- Oil tank round the pump of a hand-carried hydraulic bender; it also sheds the oil's heat. 3,000 a year, and tooling must repay itself in two years.
- Datum: the tool's axis. A cylinder in front and a motor plate behind have flat faces 81 mm apart, each sealed by a 0.5 mm gasket.
- The pump body on the cylinder and a short pilot on the motor plate are both 65.96 mm across. This part must centre them on each other, since one shaft runs in both.
- Four M6 tie screws pass from plate to cylinder on an 80 mm circle, 30° either side of vertical. They must stay out of the oil.
- Cylinder ports that must open into the oil: 6 mm, 38.5 mm below the axis; 4 mm, 34.5 mm to the far side and 10 mm up.
- On top: two M8 × 1 plugs with 11.5 mm sealing washers.
- Room: the motor plate's outline, 95 mm across its sides.
- Oil near air pressure; dusty sites.

Everything but the bore and the plug threads is the same from end to end, so this is a sawn extrusion in 6063-T6, faced to 80 mm and anodised. A die casting could include the end faces, but its tool costs many times as much and has only 6,000 cases to repay it.

The wall is 3.5 mm round a 77 mm room. Fins 3 mm thick stand on all four sides, inside the motor plate's outline. The gaps between them are 6.5 mm wide and shallow, which suits an extrusion die.

The tie screws run in channels in the same section, with at least 3.7 mm of metal between screw hole and oil. The ribs round these channels reach inward, and a 66 mm bore skims them. That gives four lands that centre pump and motor plate with 0.04 mm of clearance on the diameter.

The drain port reaches 41.5 mm below the axis, beyond the round room, so a groove along the bottom meets it. A solid land behind leaves 5.5 mm there. The land on top gives the plugs a flat seat and 8.5 mm of thread.

The part in FreeCAD (millimetres):

```python
"""Oil case."""

import math
import FreeCAD as App
import Part
from FreeCAD import Vector


def polar(radius, *angles):
    return [(radius * math.cos(math.radians(a)), radius * math.sin(math.radians(a))) for a in angles]


SQUARE = (0, 90, 180, 270)
DRAIN_Z = -38.5
DRAIN_D = 6
PUMP_D = 66
CASE_L = 80
CASE_IN = 77
CASE_OUT = 84
CASE_TOP = 47
FIN_T, FIN_PITCH, FINS = 3, 9.5, 5
FIN_ROOT = 2  # radius at the foot of the four fins that stand over the tie screws
TIE_SCREWS = polar(40, 60, 120, 240, 300)
BLEED_X, FILLER_X = 9, 56
PLUGS = [(BLEED_X, 0), (FILLER_X, 0)]
PLATE_W = 95
PLATE_R = 87
X_AXIS = Vector(1, 0, 0)


def rod(y, z, radius):
    """Cylinder along the whole case."""
    return Part.makeCylinder(radius, CASE_L, Vector(0, y, z), X_AXIS)


def bar(y, z, width, height):
    """Box along the whole case, centred on y and z."""
    return Part.makeBox(CASE_L, width, height, Vector(0, y - width / 2, z - height / 2))


def long_edges(shape, radius):
    """Edges along the case at this distance from its axis."""
    return [
        e for e in shape.Edges
        if e.BoundBox.XLength > CASE_L / 2
        and abs(math.hypot(e.CenterOfMass.y, e.CenterOfMass.z) - radius) < 0.01
    ]


def plate_outline(inset=0):
    discs = [rod(y, z, PLATE_R - inset) for y, z in polar(PLATE_R - PLATE_W / 2, *SQUARE)]
    plate = discs[0]
    for disc in discs[1:]:
        plate = plate.common(disc)
    return plate


def oil_room(boss):
    room = rod(0, 0, CASE_IN / 2).fuse(rod(0, DRAIN_Z + 1, DRAIN_D / 2 + 1))
    room = room.cut([rod(y, z, boss) for y, z in TIE_SCREWS]).removeSplitter()
    corners = [e for e in long_edges(room, CASE_IN / 2) if abs(e.CenterOfMass.y) > 1]
    return room.makeFillet(1.5, corners)


def case_body():
    bars = [bar(0, 0, 2 * FIN_PITCH, 2 * CASE_TOP)]  # lands for the plugs and the drain
    for i in range(FINS):
        offset = (i - (FINS - 1) / 2) * FIN_PITCH
        bars.append(bar(offset, 0, FIN_T, 2 * CASE_TOP))
        bars.append(bar(0, offset, PLATE_W, FIN_T))
    body = bars[0].multiFuse(bars[1:]).common(plate_outline(0.3))
    body = body.fuse(rod(0, 0, CASE_OUT / 2)).removeSplitter()

    fin_side = (FINS - 1) / 2 * FIN_PITCH - FIN_T / 2
    roots = [e for e in long_edges(body, CASE_OUT / 2) if abs(abs(e.CenterOfMass.y) - fin_side) < 0.01]
    body = body.makeFillet(FIN_ROOT, roots)

    pad = bar(CASE_OUT / 2, 0, 19, 12)
    pad = pad.makeFillet(4, [e for e in pad.Edges if e.BoundBox.XLength > CASE_L / 2])
    pads = [pad.rotated(Vector(0, 0, 0), X_AXIS, 45 + a) for a in SQUARE]
    body = body.multiFuse(pads).removeSplitter()

    body = body.cut(oil_room(7.4))
    return body.cut([rod(y, z, 3.3) for y, z in TIE_SCREWS])


case = case_body()
case = case.cut(rod(0, 0, PUMP_D / 2))  # centres pump body and motor plate on each other
case = case.cut([Part.makeCylinder(4, 12, Vector(x, y, CASE_TOP - 12)) for x, y in PLUGS])

result = case.removeSplitter()
Part.show(result)
```
